The pickup roller hangs between two arms that must rise and fall together. This member joins them and takes the lifting effort to both.

Measure from the hinge line and the machine's centre, with left positive. Two hinge arms, 50 mm wide and 30 mm high, end 35 mm ahead of the hinge line at ±130 mm, centred on its height. The left roller arm's inner face is at +362 mm, and the right arm's flange has its face at −354 mm, with a 25 mm bore through its middle. Two lever plates stand at −63.5 and −36.5 mm, with feet 32 mm long that rest 20 mm above the hinge line. The hood's sides end 80 mm ahead of the line, and the roller's axis lies 240 mm ahead of it.

The levers bring in up to 420 N m, all of which may go to one arm if the other is free. A skid that strikes something loads one arm's end with 740 N upward. Wet grit everywhere; 100 a year.

Twist decides the section, so I use a closed one: 40 × 40 × 3 box tube in S235, sawn to 716 mm. Its flat sides give every neighbour a square face to weld to. It fits the 45 mm between the hinge arms and the hood, and its top lies 20 mm above the hinge line, where the lever plates stand.

If the left arm takes all 420 N m, twist puts 51 MPa of shear in the wall (420,000 / (2 × 37 × 37 × 3)). What holds that arm down at the roller pulls with up to 1,750 N (420 / 0.24), and this also bends the tube outside its hinge arm: 1,750 N × 232 mm is 406 N m, or 80 MPa. Together they count as 119 MPa (√(80² + 3 × 51²)), half the 235 MPa at which S235 yields. Over the 412 mm from the levers to that arm the tube twists about 0.8°, so the roller stays nearly level.

A struck skid bends the tube outside its hinge arm: 740 N × 232 mm is 172 N m, or 34 MPa.

There are no holes in the tube; the bore in the right arm's flange vents and drains it during welding and coating, and the arm, bolted on afterwards, covers the bore. It is powder-coated after welding.

The part in build123d (millimetres):

```python
"""Torque tube. The origin is on the tube's axis at the machine's centre, 55 mm ahead of the hinge line and level with it; +X is left, +Y rearward, +Z up."""

from build123d import *

ROCKER_X = 362
ROCKER_T = 8
CUT = Mode.SUBTRACT
ALONG = {"X": Plane.YZ, "Y": Plane.ZX, "Z": Plane.XY}


def prism(sketch, start, end, plane=Plane.XY, mode=Mode.ADD):
    extrude(plane.offset(start) * sketch, end - start, dir=plane.z_dir, mode=mode)


def box_tube(w, h, wall, start, end, axis):
    """Hollow section; w lies along the next axis and h along the one after."""
    with BuildSketch(mode=Mode.PRIVATE) as section:
        RectangleRounded(w, h, wall + 1)
        RectangleRounded(w - 2 * wall, h - 2 * wall, 1, mode=CUT)
    prism(section.sketch, start, end, ALONG[axis])


with BuildPart() as p:
    box_tube(40, 40, 3, ROCKER_T - ROCKER_X, ROCKER_X, "X")

result = p.part
```
